This piece joins the top of a post to a tilting head, and carries a control box.

Datum: the tilt axis, horizontal, where it meets the piece's front face. The head turns on a 24 mm steel stub that enters from the front. The stub has a groove 8.5 mm wide and 21 mm in diameter, centred 13.5 mm behind the face. The post, 32 x 24 mm, ends 25.9 mm below the axis, centred 13.5 mm back, with two M5 threads 16 mm apart. The box's floor lies 28.1 mm above the axis, on two M4 screws 28 mm apart and 24.5 mm back.

A 5 mm pin in the head, 21 mm from the axis and 30 degrees above horizontal on the left, reaches 4.5 mm past the face. It must allow 15 degrees of swing each way.

The user locks the tilt from the right with an M8 knob, at 3 N m. The head's unbalance reaches about 6.5 N m. Make 1,500 a year.

Seen along the tilt axis the outline is constant, so I saw 30 mm lengths from a 6063 extrusion and only drill, bore and tap them.

The section narrows to 34 mm at the post and includes a facet leaning 20 degrees, so the knob's M8 hole starts square to its surface. The 24 mm bore starts 14 mm in, but the right-hand post screw's counterbore cuts into the last 3 mm of thread, so 11 mm stays whole. The screw's tip lands in the stub's groove, so it clamps the stub and also keeps it in when loosened by half a turn. At 3 N m the screw presses with 3,000 / (0.2 x 8) = 1,900 N. With friction of 0.15 at radii of 10.5 and 12 mm, that holds 6.4 N m, no more than the unbalance. The knob needs a firmer turn than that, and the hold is to be tested.

A 16 mm blind hole round the 5 mm pin leaves 5.5 mm each way, which is 15 degrees at 21 mm. The post's screws go in from above through 9 mm counterbores, and their heads end up below the bore.

The model, in CadQuery:

```python
"""Pivot block. The origin is the brief's datum, with x to the right, y up and z to the front.

POST_Y, POST_Z, HEAD, PIVOT, BLOCK_Y, BLOCK_TOP and CHASSIS_BOLTS are places in the whole machine, where z is up and y runs back.
"""

import math
import cadquery as cq

PITCH = {4: 0.7}
SIDES = (-1, 1)
POST_Y = -26
POST_Z = 173
POST_L = 147
POST_BOLTS = 8
TILT = 30
AXIS_Y = -110
HEAD = cq.Location((-29, AXIS_Y, 396), (0, 1, 0), 90 + TILT)
LUG_X = 29
LUG_Y = 70
PIVOT_Z = 50
STUB_D = 24
STOP_R = 21
STOP_HOLE = 16
PIVOT = cq.Vector(*(HEAD * cq.Location((LUG_X, LUG_Y, PIVOT_Z))).toTuple()[0])
BLOCK_Y, BLOCK_L, BLOCK_TOP, KNOB_ANGLE = PIVOT.y + 0.5, 30, 374, 20
CHASSIS_BOLTS = [(a * 14, -15) for a in SIDES]


def polar(r, angle):
    return r * math.cos(math.radians(angle)), r * math.sin(math.radians(angle))


BLOCK_UP, BLOCK_DOWN, BLOCK_FACET = BLOCK_TOP - PIVOT.z, PIVOT.z - POST_Z - POST_L, 26
KNOB_WAY = cq.Vector(*polar(1, KNOB_ANGLE))


def block_plan():
    facet = lambda y: ((BLOCK_FACET - y * KNOB_WAY.y) / KNOB_WAY.x, y)
    return [(-17, -BLOCK_DOWN), (17, -BLOCK_DOWN), facet(0), facet(BLOCK_UP), (-29, BLOCK_UP), (-29, 0)]


# Local x runs along Z and local y along X on the block's upper side
upper_side = cq.Workplane("ZX", origin=(0, BLOCK_UP, 0))
knob_side = cq.Workplane(cq.Plane(
    origin=KNOB_WAY * BLOCK_FACET + cq.Vector(0, 0, BLOCK_Y - POST_Y),
    xDir=(0, 0, 1),
    normal=KNOB_WAY,
))

block = (
    cq.Workplane("XY")
    .polyline(block_plan()).close()
    .extrude(-BLOCK_L)
    .edges("|Z and (not <Y)").fillet(2)
    .edges("|Z and <Y").fillet(1)
)

# Stub bore and the blind hole for the stop
block = (
    block.faces(">Z").workplane(origin=(0, 0, 0))
    .hole(STUB_D)
    .pushPoints([polar(STOP_R, 180 - TILT)])
    .hole(STOP_HOLE, 6)
)

# Post bolts, then M4 chassis bolts; threads at their major diameter
block = (
    block.copyWorkplane(upper_side)
    .pushPoints([(BLOCK_Y - POST_Y, a * POST_BOLTS - PIVOT.x) for a in SIDES])
    .cboreHole(5.5, 9, BLOCK_UP + BLOCK_DOWN - 7)
    .pushPoints([(BLOCK_Y - y, x - PIVOT.x) for x, y in CHASSIS_BOLTS])
    .cboreHole(4 - PITCH[4], 4, 8, depth=8 + 4 * PITCH[4])
)

# M8 knob screw, open into the stub bore
block = block.copyWorkplane(knob_side).hole(8, 17)

result = block
```
